A telescope cylinder lies along the top of a crane boom. Two of these pieces, one on each side of its foot eye, tie it down to the boom.

Datum: the eye's pin axis. The boom's flat top is 36 mm below it, and each piece is welded there. The eye is 49 mm wide. The pin is a shoulder screw, 20 mm in diameter with a 60 mm shoulder, which must span both pieces. The cylinder's barrel is 60 mm in diameter, wider than the eye, and begins 36 mm ahead of the pin.

The cylinder pushes with 27.5 kN and pulls with 20 kN, always along the boom, in both directions many times a day. Each piece takes half. Outdoors, painted with the boom. 240 a year.

With a 60 mm shoulder over a 49 mm eye, there are 5.5 mm for each lug. So it is 5 mm plate, laser-cut in S355, and the pair leaves 50 mm for the eye.

Half the push is 13.8 kN. On a 20 mm pin it presses with 13,800 / (20 × 5) = 138 MPa. The hole is 20.3 mm, inside a rounded head of 24 mm radius.

The force acts 36 mm above the weld and tries to tip the lug over lengthwise. I therefore spread the foot to 90 mm: 495 N m over that length gives about 73 MPa.

The barrel would foul an upright front edge as far out as the foot. So both edges lean in towards the head. Where the barrel's flank passes, the lug ends about 35 mm ahead of the pin, just under 1 mm short of it.

The part in CadQuery (millimetres):

```python
"""Barrel lug."""

from math import acos, atan2, cos, hypot, sin
import cadquery as cq

OUTER_H = 140
OUTER_Z = 102
TELE_Z = 208
TELE_LUG_T = 5
TELE_LUG_R = 24
TELE_HOLE = 20.3

height = TELE_Z - OUTER_Z - OUTER_H / 2

# where the flank from the corner (45, -height) touches the round end
angle = acos(TELE_LUG_R / hypot(45, height)) - atan2(height, 45)
x, y = TELE_LUG_R * cos(angle), TELE_LUG_R * sin(angle)

result = (
    cq.Workplane("XY")
    .moveTo(-45, -height)
    .lineTo(45, -height)
    .lineTo(x, y)
    .threePointArc((0, TELE_LUG_R), (-x, y))
    .close()
    .extrude(TELE_LUG_T)
    .faces(">Z")
    .workplane(origin=(0, 0, 0))
    .hole(TELE_HOLE)
)
```
